Where a wheel axle leaves its gearbox, a rubber lip seal keeps grease in and mud out. The lips need something better to run on than the axle itself.

- Axle: 25 mm nominal diameter, 24.97 mm where this part sits. z = 0 is the outer face of the wheel bearing's inner ring.
- The wheel's hub stands at z = 8, and a nut clamps hub, this part and bearing together with 15 kN.
- Seal: 30 x 47 x 5, from z = 2 to 7, with lips touching at about z = 3.6 and 6.5. It is already in its housing when this part slides in from outside.
- Speed up to 140 rpm, in grit and water.
- Water must not creep along the axle either.
- It should come off when worn. 72 a year.

Grit held under a lip cuts a groove, so the running surface has to be hard and replaceable. I turn a ring from 16MnCr5, case-harden it, and grind the outside to 30 mm for the lips.

It enters an already fitted seal, so the leading end is a cone from 27.3 mm at 25 degrees. The cone is 2.9 mm long and ends before the first lip at 3.6. The remaining 5.1 mm is cylindrical and carries both lips.

The length is 8 mm, face to face, because the ring also passes the nut's clamp to the bearing. At the thin end of the cone, 15 kN on 94 mm² is 159 MPa, which the steel takes easily. The bore is a plain 25 mm, which slides on the axle with 0.03 mm of play. A low-strength retaining compound fills that gap and stops the water.

Only 1 mm of the smooth sleeve stands out past the seal, too little for a puller, so a worn one is pressed off. With the hub and its key off, the bearing's housing is unbolted with the axle in it and held, and the axle is pressed inward. The bearing's inner ring stays behind and pushes the sleeve off; the low-strength compound gives way.

The part in CadQuery (millimetres):

```python
"""Seal sleeve. Goes in after the seal, cone first, and opens its lips."""

import math
import cadquery as cq

TRACK = 632
ARM_OUT = 230
TAPER = (25, 42, 12)
AXLE_D = 25
AXLE_BEARINGS = (85, 99)
SEAL = (30, 47, 5)
SEAL_LEAD_IN = (27.3, 25)
WHEEL_Z = TRACK / 2 - ARM_OUT
HUB_BACK = 33


def turned(section):
    """Revolves a section of (radius, z) points about z."""
    return cq.Workplane("XZ").polyline(section).close().revolve(360, (0, 0), (0, 1))


SLEEVE_Z = AXLE_BEARINGS[1] + TAPER[2]


def sleeve_section():
    bore, lip, long = AXLE_D / 2, SEAL[0] / 2, WHEEL_Z + HUB_BACK - SLEEVE_Z
    small, angle = SEAL_LEAD_IN
    cone = round((lip - small / 2) / math.tan(math.radians(angle)), 2)
    return [(bore, 0), (small / 2, 0), (lip, cone), (lip, long), (bore, long)]


sleeve = turned(sleeve_section())

result = sleeve
```
